A refrigerator door 12 mm away from its cabinet's steel front flanges must be sealed along each upright side, and pulled shut, by a strip that a user can take out and wash. The door's groove runs 50 mm outside the edge of a 533 × 1,544 mm opening; its mouth is 4 mm wide between lips 1.5 mm thick, and behind them it is 7 mm wide and 4.5 mm deep. On the opening's side, 12 mm from the groove's middle, the door's frame steps up 5 mm towards the cabinet. The strip holds a flexible magnet of 10 × 3 mm, which is slid in from the end, and is welded at the corners to the horizontal strips. It works from about 0 to +35 °C, is wiped with 70% ethanol, and is needed 4,000 times a year.

The strip has to follow a flange that is never quite flat, so it needs a soft fold between foot and magnet. An extruded TPE profile gives this in one piece, and its mitred ends fuse with the horizontal strips on a hot plate.

Free, it stands 13.5 mm high; the shut door squeezes it to 12 mm, or 11%. The bellows walls are 0.5 mm thick and fold inward, so the magnet can move to the steel with little force. A 2 mm hole in the outer wall lets the air chamber breathe to the room side.

The magnet's pocket is 10.4 × 3.3 mm, loose enough to slide in a strip over 1.6 m long, behind a skin of only 0.7 mm, since pull drops quickly with distance.

A dart with folding barbs, 6 mm across, goes through the 4 mm mouth under a thumb and spreads behind the lips. A foot 23 mm wide covers the groove. It reaches 11.5 mm from the groove's middle, which leaves 0.5 mm free at the frame's step; a foot as wide as the 25 mm head that holds the magnet would run 0.5 mm into the step and couldn't lie flat. So the bellows' roots and the air chamber's lower corners stand 1 mm further in than the upper ones on each side. The horizontal strips need the same section, so that the mitres match. The mitres start from 1,544 mm at the opening's edge.

CAD program (CadQuery, mm):

```python
"""Long gasket."""

import cadquery as cq

OPEN_H = 1544
GASKET = 12
SQUEEZE = 1.5  # the shut door takes this off the gasket's free height
GROOVE = 50


def mitred(length, outline, *hollows):
    """A strip of a frame; x runs outward from the edge of the cabinet's opening."""
    section = cq.Workplane("XY")
    for points in (outline, *hollows):
        section = section.polyline(points).close()
    reach = 2 * GROOVE
    mitres = (
        cq.Workplane("XZ")
        .polyline([
            (0, -length / 2),
            (reach, -length / 2 - reach),
            (reach, length / 2 + reach),
            (0, length / 2),
        ])
        .close()
        .extrude(reach, both=True)
    )
    return section.extrude(length, both=True).intersect(mitres)


FOLD = -7
BREATHER, BREATHER_D = (GROOVE + 6, FOLD, 0), 2  # lets the air chamber breathe outward
GASKET_SECTION = [[(GROOVE + s * u, y) for s in (1, -1) for u, y in half[::s]] for half in (
    [(0.6, -17.5), (3, -14), (3, -13.5), (2.4, -13.5), (0.8, -15.9), (0.8, -13.2), (2, -12.8),  # dart with folding barbs
     (2, -GASKET), (11.5, -GASKET),  # foot, 0.5 clear of the frame's step
     (11.5, -11), (3.5, FOLD), (12.5, -3), (12.5, SQUEEZE)],  # bellows, 0.5 thick
    [(10.3, -11), (2.3, FOLD), (11.3, -3)],  # air chamber
    [(5.2, SQUEEZE - 4), (5.2, SQUEEZE - 0.7)])]  # magnet pocket
GASKET_SECTION += [[(GROOVE + u + du, SQUEEZE + y) for du, y in ((0, -3.8), (5.5, -3.8), (5.5, -0.8), (0, -0.8))] for u in (-11.5, 6)]
length = OPEN_H

breather = cq.Workplane("YZ", origin=BREATHER).circle(BREATHER_D / 2).extrude(6, both=True)

result = mitred(length, *GASKET_SECTION).cut(breather)
```
